At each end of a compressor's motor shaft, one part has to serve as crank and counterweight. Distances run outward from the shaft's shoulder.

- Shaft: 14 mm, with two flats 6 mm from its axis. The part stands against the shoulder, which has a 0.8 mm fillet at its foot. One flat faces away from the crank's throw; the other is square to it, on the left as seen from the fan with the throw up. Both are reached by radial screws at 18 mm.
- Crank bearing: 35 mm bore, 10 mm wide, its middle at 5.5 mm, offset 8 mm from the shaft's axis. It is pressed on from the motor's side. The connecting rod round it is as wide as the bearing.
- A fan's hub rests on the outer face, at 23 mm.
- The housing leaves a radius of 56 mm.
- Loads: 2,850 N from the piston and 13 N m peak torque, at up to 1,750 rpm.
- Quantity: 40,000 a year.

Boss, collar and disc are stacked along the shaft, so the part can be pressed in one direction and sintered in steel. At 40,000 a year that saves turning an eccentric from bar.

The boss is ground to 35.008 mm for a firm press fit, with a lead-in for the bearing. Between it and the 14 mm bore, 2.5 mm of wall remains on the thin side. A 40 mm collar stops the bearing and holds the disc 2.5 mm away from the rod.

The disc is 74 mm across and 10 mm thick. Its centre is shifted 7 mm away from the throw, so its weight counters the boss and part of the piston's motion. It reaches 44 mm from the shaft, inside the 56 mm allowed.

Two M6 set screws in the disc's mid-plane bear on the flats. Their cross holes are drilled and tapped after sintering, since the press cannot form them.

CAD program (CadQuery, mm):

```python
"""Flywheel. x runs outward along the shaft from the middle of the motor, so the shaft's shoulder is at x = 68.5; the throw points to +z."""

from math import cos, radians, sin
import cadquery as cq

CYL_X = 74
THROW = 8
BIG_END = (35, 55, 10)
CRANK_D = 35.008
SET_X = 86.5
SHAFT_D = 14
FLAT = 6
SHOULDER_X = 68.5
FLYWHEEL_X, FLYWHEEL_T, FLYWHEEL_R, BALANCE = 81.5, 10, 37, 7
SET_ANGLES, SET_L = (180, 270), 8  # two set screws, each on a flat
FAN_X = FLYWHEEL_X + FLYWHEEL_T


def polar(r, angle):
    return r * cos(radians(angle)), r * sin(radians(angle))


def radial(x, angle):
    """A plane on the x axis whose normal is turned by angle from +y toward +z."""
    return cq.Plane(origin=(x, 0, 0), xDir=(1, 0, 0), normal=(0, *polar(1, angle)))


COLLAR_D, COLLAR_X, BORE_MOUTH = BIG_END[0] + 5, CYL_X + BIG_END[2] / 2, SHAFT_D + 1.7


def crank_boss():
    """The bearing's seat, with its lead-in."""
    r = CRANK_D / 2
    return (
        cq.Workplane("XY", origin=(0, 0, THROW))
        .polyline([(SHOULDER_X, 0), (SHOULDER_X, r - 0.4), (SHOULDER_X + 0.5, r), (COLLAR_X, r), (COLLAR_X, 0)])
        .close()
        .revolve(360, (0, 0, 0), (1, 0, 0))
    )


wheel = cq.Workplane("YZ", origin=(FLYWHEEL_X, 0, -BALANCE)).circle(FLYWHEEL_R).extrude(FLYWHEEL_T)
collar = cq.Workplane("YZ", origin=(COLLAR_X, 0, THROW)).circle(COLLAR_D / 2).extrude(FLYWHEEL_X - COLLAR_X)
wheel = wheel.union(collar).union(crank_boss())

bore = cq.Workplane("YZ", origin=(SHOULDER_X, 0, 0)).circle(SHAFT_D / 2).extrude(FAN_X - SHOULDER_X)
mouth = cq.Workplane("YZ", origin=(SHOULDER_X, 0, 0)).circle(BORE_MOUTH / 2).extrude(1, taper=45)
wheel = wheel.cut(bore).cut(mouth)

for angle in SET_ANGLES:
    screw = cq.Workplane(radial(SET_X, angle))
    wheel = wheel.cut(screw.circle(6 / 2).extrude(FLYWHEEL_R))
    start = FLAT + SET_L + 5
    wheel = wheel.cut(screw.workplane(offset=start).circle(7 / 2).extrude(FLYWHEEL_R + BALANCE - start, combine=False))

result = wheel
```
